A vacuum valve's working parts lift out as one insert while its body stays in the line. This part, one per valve and 2,000 a year, is the body's upper end. Depths are below the underside of the insert's plate, which must bear on it metal to metal.

The body wall is 304, two half shells joined into a tube 76 mm outside and 72 mm inside. It ends 4.5 mm down. The plate is 100 mm across, with a 71.8 mm spigot 3.5 mm long. An FKM ring, 73 mm inside and 2.65 mm thick, lies round the spigot. A 64 mm disc must pass through.

Six M5 screws reach 5.2 mm below the plate on an 87 mm circle. Seen from above, the first is 30° clockwise of the side port and the rest follow anticlockwise at 48°.

The insert pushes up with at most 1,630 N (piston air 1,374, spring and bellows 201, gas 53). Inside is vacuum down to 1e-8 mbar.

The insert has to come off and go back on without disturbing the body, so the flange carries the threads and the seal's seat. I turn it from 304 hollow bar and weld it to the 304 wall. The top is skimmed, the step then cut to its depth, and the holes drilled and tapped, after welding, because the heat pulls the face and the step's floor and moves the holes.

A socket 76.8 mm wide and 1 mm deep locates the wall, with 0.4 mm a side for half shells that are not quite round. The weld is made from inside, so the socket's gap lies on the air side and traps nothing in the vacuum.

On top, a step 79 mm across and 2 mm deep squeezes the ring by 0.65/2.65 = 24.5%. The threads start 1.5 mm outside the step, clear of the vacuum.

At 5.5 mm thick, the flange takes the screws' full 5.2 mm. Between step and socket 2.5 mm remains: 1,630/(π x 72) = 7.2 N/mm on a 7.5 mm arm averages about 52 MPa.

CAD program (CadQuery, mm):

```python
"""Top flange, upright: z = 0 is its underside, 5.5 mm below the plate's, and +X points to the side port."""

import cadquery as cq

EDGE = 0.3  # usual edge break
WALL = 2
SHELL_D = 76
SHELL_ID = SHELL_D - 2 * WALL
RIM_D = 100
FLANGE_T = 5.5
SOCKET = 1
SOCKET_D = SHELL_D + 0.8
GLAND_D = 79
GLAND_DEPTH = 2
BOLT_CIRCLE, BOLTS, BOLT_START, BOLT_ARC = 87, 6, -30, 240  # diameter, count, first angle and arc, in degrees anticlockwise from the side port
SCREW_D = 5

flange = (
    cq.Workplane("XY")
    .circle(RIM_D / 2)
    .extrude(FLANGE_T)
    .edges("%CIRCLE")
    .chamfer(EDGE)
    .faces(">Z")
    .workplane()
    .cboreHole(SHELL_ID, GLAND_D, GLAND_DEPTH)
    .faces(">Z")
    .workplane()
    .polarArray(BOLT_CIRCLE / 2, BOLT_START, BOLT_ARC, BOLTS)
    .hole(SCREW_D)
    .faces("<Z")
    .workplane()
    .circle(SOCKET_D / 2)
    .cutBlind(-SOCKET)
)

result = flange
```
